Needed: 600 a year of the piece that carries a swivel caster beside a rocking arm, under a rack-lifting AGV. Datum is the caster's swivel axis, with y toward the arm, in mm.

- The caster's top plate is 85 (x) by 100 (y) and 6 thick, with 9 mm holes on 60 × 80. Its M8 × 16 screws come from below.
- The arm is a 20 thick steel plate on edge. Its inner face is at y 50, its outer face at y 70, and its flat underside is level with the top of this piece. Along x the arm ends 30 from the axis, on one side or the other by hand, with its lower corner rounded 3; the other way it runs on past this piece. The two are joined for good.
- The caster pushes up with 3.9 kN at most, and its wheel may stand 23 to any side of the axis.
- Indoors, dry, with small shocks from floor joints.

This is a bracket that sticks out from the arm, so bending near the arm decides it. With the wheel swung away from the arm the lever is 50 + 23 = 73 mm. The arm's flat underside backs only 70 of the plate's 86 mm, from 27 on one side of the axis to the plate's edge on the other, so only that width is counted. 3.9 kN × 73 over a section of 70 × 10 mm gives about 245 MPa at the arm's inner face. Across the two screw holes at y 40, where the lever is 63 mm and 61 mm of that width is left, it is about 240, against a yield of 355 for S355.

The outline is a laser-cut rectangle of 86 × 113 with 5 mm corners, just larger than the caster's top. It reaches 12 mm under the arm. That leaves 8 mm of the arm's underside bare, so a 6 mm fillet weld fits below as well as above.

The four holes are tapped M8 in the plate itself. After the caster's 6 mm top, a 16 mm screw has 10 left, which fills the thread, and no nut has to be reached above. Drilling, tapping and zinc plating follow the welding, because the upper weld comes right up to the edges of the two holes at y 40.

The part in FreeCAD (millimetres):

```python
"""Rocker plate. It laps under the arm's tail, and has a fillet weld of 6 above and below."""

import FreeCAD as App
import Part
from FreeCAD import Vector

ARM_Y = 288
ARM_T = 20
REAR_CASTER = (-330, 228)
CASTER_PITCH = (60, 80)
CASTER_PLATE = (86, 102)
CASTER_PLATE_T = 10
ROCKER_LAP = 12

reach = ARM_Y - ARM_T / 2 + ROCKER_LAP - REAR_CASTER[1]

plate = Part.makeBox(
    CASTER_PLATE[0],
    CASTER_PLATE[1] / 2 + reach,
    CASTER_PLATE_T,
    Vector(-CASTER_PLATE[0] / 2, -CASTER_PLATE[1] / 2, 0),
)
corners = [e for e in plate.Edges if abs(e.CenterOfMass.z - CASTER_PLATE_T / 2) < 1e-6]
plate = plate.makeFillet(5, corners)

holes = [
    Part.makeCylinder(4, CASTER_PLATE_T + 2, Vector(x, y, -1))
    for x in (-CASTER_PITCH[0] / 2, CASTER_PITCH[0] / 2)
    for y in (-CASTER_PITCH[1] / 2, CASTER_PITCH[1] / 2)
]
plate = plate.cut(holes)

result = plate
Part.show(result)
```
